Six doors a year are needed for the battery bays of an outdoor robot vehicle. Each closes an opening 250 mm wide and 265 mm high in a flat steel side wall; the opening runs down to the wall's lower edge. Take the middle of that lower edge as datum. The wall stands there on the bay's floor, a 4 mm plate whose edge is flush with the wall's outer face. A bought hinge stands on the left, with its pin at x = -153 and a knuckle that reaches to x = -148. Its door leaf is held from outside by three M4 screws at x = -120 and heights of 142, 170 and 198 mm. On the right, a barrel bolt on the wall shoots an 8 mm round bolt over the door as far as x = 131, at a height of 170 mm, with its axis 7.3 mm off the wall. Dust and splashes should stay out, and there is nobody to reach behind the door with a nut.

The door lies on the outside of the wall and laps the opening by 22 mm at both sides and the top, so it needs no frame and no close fit. That makes it 294 mm wide. Its left edge, at 147 mm, stops 1 mm short of the hinge's knuckle; on the right the bolt covers it by 16 mm. At the bottom there is only the floor's edge to lap. A door that ended level with the floor's upper face would lap nothing, and splashes would get in wherever the two didn't quite meet. So its lower edge lies 4 mm below the datum, level with the floor's underside, and covers the floor's edge. That makes the door 4 + 265 + 22 = 291 mm high.

Thickness follows from the bolt. Its underside is 3.3 mm off the wall, so a 3 mm sheet slides under with little rattle. The same 3 mm gives an M4 thread about four turns, enough for a 2 kg door on three screws, so the holes are tapped and nothing is needed behind.

It is laser cut from S235 and stays flat, without bends or welds. The corners have an 8 mm radius for hands and paint.

The part in build123d (millimetres):

```python
"""Hatch, seen from outside. y is the height above the ground: the datum, the lower edge of the side wall (here the skirt), lies at y = 235. z = 0 is the face that lies on the wall."""

from build123d import *

BELLY_Z, BELLY_T = 235, 4  # the bay's floor: its upper face and its thickness
HATCH_W, HATCH_TOP, HATCH_LAP, HATCH_T = 250, 500, 22, 3
HATCH_FITTING_Z = 405
HINGE_X, HINGE_LEAF, HINGE_MARGIN, HINGE_PITCH = -153, {-1: 24, 1: 40}, 7, 28  # its pin from the door's middle; its leaves' widths; its screws from the leaves' edges and from each other
CUT = Mode.SUBTRACT


def window(x0, x1, y0, y1, radius=0, mode=CUT):
    with Locations(((x0 + x1) / 2, (y0 + y1) / 2)):
        if radius:
            RectangleRounded(abs(x1 - x0), abs(y1 - y0), radius, mode=mode)
        else:
            Rectangle(abs(x1 - x0), abs(y1 - y0), mode=mode)


def rounds(places, d, mode=CUT):
    with Locations(*places):
        Circle(d / 2, mode=mode)


def hinge_screws(side):
    """In the skirt (-1) or in the door (1)."""
    return [(HINGE_X + side * (HINGE_LEAF[side] - HINGE_MARGIN), HATCH_FITTING_Z + k * HINGE_PITCH) for k in (-1, 0, 1)]


with BuildPart() as hatch:
    with BuildSketch():
        window(-HATCH_W / 2 - HATCH_LAP, HATCH_W / 2 + HATCH_LAP, BELLY_Z - BELLY_T, HATCH_TOP + HATCH_LAP, 8, Mode.ADD)  # down over the floor's edge
        rounds(hinge_screws(1), 4)
    extrude(amount=HATCH_T)

result = hatch.part
```
